This upright joins a measuring bridge's leg to its air-borne foot, outside a granite guide. 20 a year. Datum: x from the guide's side, y from the leg's front, z from the floor, in mm.

- Foot deck: edge at x 30, z 690 to 710; M8 at y −70, 100, 420, 740, 910, dowels 8 at y 20, 820; z 700.
- Leg: underside z 934, y −60 to 890; M12 at y −30, 860, x 40.
- Side pads: M16 x 1.5 screws at y −30, 870, z 605; 1,450 N each.
- Hold-down brackets: top z 450; M10 at y −75, 15, 825, 915, x 40; each pulls 1,450 N down, 90 inward.
- Outside: cable shelf, M6 at y 186, 214, z 720.
- Cables cross at y 270 to 400, above z 735. A guard bridges them: M4 at y 260, 410, z 885.
- A brush wipes the inner face at z 843 to 848. A fixed cover's edge stands at x 54.

Between the deck's edge and the fixed cover there are 24 mm. A 20 mm plate of 6061-T6 fits with 4 mm to spare, and it is thick enough for M12 and M10 threads in its edges. It is milled flat from plate.

Below, the plate needs to reach down only at the two hold-down brackets. So an arch rising to z 630 takes out the middle and leaves two legs 150 mm wide at the foot. A bracket's pull bends each by 1,450 x 90 = 130 N m, which is 13 MPa over 150 x 20.

A notch from the top edge down to z 735 lets the cables through, with threads on both sides for its guard. A window lightens the plate behind the notch. It stops at z 830, so the brush always meets a closed face.

The two dowel holes are reamed together with the deck, since holes placed separately wouldn't line up. Above z 800 the plate narrows to the leg's length.

The part in FreeCAD (millimetres):

```python
"""Outer foot plate. The guide's side, the brief's x = 0, stands at x = 2440 here; y and z are the brief's."""

import math
import FreeCAD as App
import Part
from FreeCAD import Vector

RIGHT, DOWN, UP = Vector(1, 0, 0), Vector(0, 0, -1), Vector(0, 0, 1)
TABLE_Z = (480, 860)
GUIDE_X = (2240, 2440)
WAY_Z = 660
WAY_WALL_Z = (790, 930)
PAD_THREAD = 16
GAP, PLATE = 30, 20  # from a way to the plate that carries its pads; that plate
FACING = 2
FOOT_Y, NECK_Y, FOOT_NOTCH_Y = (-100, 940), (-60, 890), (270, 400)
FOOT_PADS_Y = (-30, 870)
SIDE_PAD_Z = 605
FOOT_SHOULDER = (740, 800)  # where a side plate narrows to its neck
OUTER_ARCH = (150, 300, 630)
FOOT_WINDOW = ((450, 780), (750, 830))  # below the brushes
CABLE_GUARD_Z = (820, 900)
SOLE_GAP = 4  # over the covers: too narrow for a finger
MAIN_SOLE_Z = WAY_WALL_Z[1] + SOLE_GAP
MAIN_SOLE_T = PLATE - FACING
MAIN_SOLE_TOP = MAIN_SOLE_Z + MAIN_SOLE_T
CHAIN = (60, 24)
REACH = GAP + PLATE
MID_PLATE = GAP + PLATE / 2
FOOT_Z = (WAY_Z + GAP, WAY_Z + REACH)
PITCH = {10: 1.5, 12: 1.75}
CLEARANCE = {8: 9}
POINT = 0.3  # of its diameter, the length of a drill's point
Y_RUN_Z = 760
Y_SHELF = (200, Y_RUN_Z - CHAIN[1] / 2)


def grid(xs, ys, zs):
    return [Vector(x, y, z) for x in xs for y in ys for z in zs]


FACE_X, MID_X = GUIDE_X[1] + REACH, GUIDE_X[1] + MID_PLATE
PADS = grid([FACE_X], FOOT_PADS_Y, [SIDE_PAD_Z])
SHELF_SCREWS = grid([FACE_X], (Y_SHELF[0] - 14, Y_SHELF[0] + 14), [Y_SHELF[1] - 28])
FOOT_MID_Z = WAY_Z + MID_PLATE
FOOT_SCREWS = grid([FACE_X], (-70, 100, 420, 740, 910), [FOOT_MID_Z])
FOOT_DOWELS = grid([FACE_X], (20, 820), [FOOT_MID_Z])
KEEPER_SCREWS = grid([MID_X], [y + side for y in FOOT_PADS_Y for side in (-45, 45)], [TABLE_Z[0] - REACH])
SOLE_SCREWS = grid([MID_X], (NECK_Y[0] + 30, NECK_Y[1] - 30), [MAIN_SOLE_TOP])
CABLE_GUARD_SCREWS = grid([FACE_X], (FOOT_NOTCH_Y[0] - 10, FOOT_NOTCH_Y[1] + 10), [CABLE_GUARD_Z[1] - 15])


def holes(seats, way, d, depth, start=0):
    """Holes that go down from seats which look along the way."""
    return [Part.makeCylinder(d / 2, depth, seat - way * start, way * -1) for seat in seats]


def blind_holes(seats, way, d, depth, start=0):
    """Holes that end in the drill's point."""
    points = [Part.makeCone(d / 2, 0, POINT * d, seat - way * (start + depth), way * -1) for seat in seats]
    return holes(seats, way, d, depth, start) + points


def thread_holes(seats, way, d, depth, start=0):
    """Tapped holes, with the tap drill's run-out below the thread."""
    pitch = PITCH[d]
    return holes(seats, way, d, depth, start) + blind_holes(seats, way, round(d - pitch, 1), 3 * pitch, start + depth)


def thread_depth(d, length, grip):
    return length - grip + math.ceil(1.5 * PITCH[d])


def rectangle(us, vs):
    return [(us[0], vs[0]), (us[1], vs[0]), (us[1], vs[1]), (us[0], vs[1])]


def prism(span, outline, r):
    """An outline in y and z, with corners of radius r, extruded over a span of x."""
    points = [Vector(span[0], y, z) for y, z in outline]
    solid = Part.Face(Part.makePolygon(points + points[:1])).extrude(Vector(span[1] - span[0], 0, 0))
    corners = [e for e in solid.Edges if e.BoundBox.XLength > 1]
    return solid.makeFillet(r, corners)


def foot_outline(low, arch, notch=()):
    (front, rear), (foot, crown, high), (shoulder, neck) = FOOT_Y, arch, FOOT_SHOULDER
    bottom = [(front, low), (front + foot, low), (front + crown, high), (rear - crown, high), (rear - foot, low), (rear, low)]
    top = [(NECK_Y[1], neck), (NECK_Y[1], MAIN_SOLE_Z), *notch, (NECK_Y[0], MAIN_SOLE_Z), (NECK_Y[0], neck)]
    return [*bottom, (rear, shoulder), *top, (front, shoulder)]


span, low, (a, b) = (GUIDE_X[1] + GAP, GUIDE_X[1] + REACH), TABLE_Z[0] - GAP, FOOT_NOTCH_Y
notch = [(b, MAIN_SOLE_Z), (b, FOOT_Z[1] + 25), (a, FOOT_Z[1] + 25), (a, MAIN_SOLE_Z)]  # the cables' way up
plate = prism(span, foot_outline(low, OUTER_ARCH, notch), 8)
plate = plate.cut(prism(span, rectangle(*FOOT_WINDOW), 15))

cutters = holes(PADS, RIGHT, PAD_THREAD, PLATE)
cutters += holes(FOOT_SCREWS, RIGHT, CLEARANCE[8], PLATE)
cutters += holes(FOOT_DOWELS, RIGHT, 8, PLATE)
cutters += holes(SHELF_SCREWS, RIGHT, 6, PLATE)
cutters += holes(CABLE_GUARD_SCREWS, RIGHT, 4, PLATE)
cutters += thread_holes(SOLE_SCREWS, UP, 12, thread_depth(12, 45, MAIN_SOLE_T), MAIN_SOLE_T)
cutters += thread_holes(KEEPER_SCREWS, DOWN, 10, thread_depth(10, 40, PLATE), PLATE)
plate = plate.cut(cutters)

result = plate.removeSplitter()
Part.show(result)
```
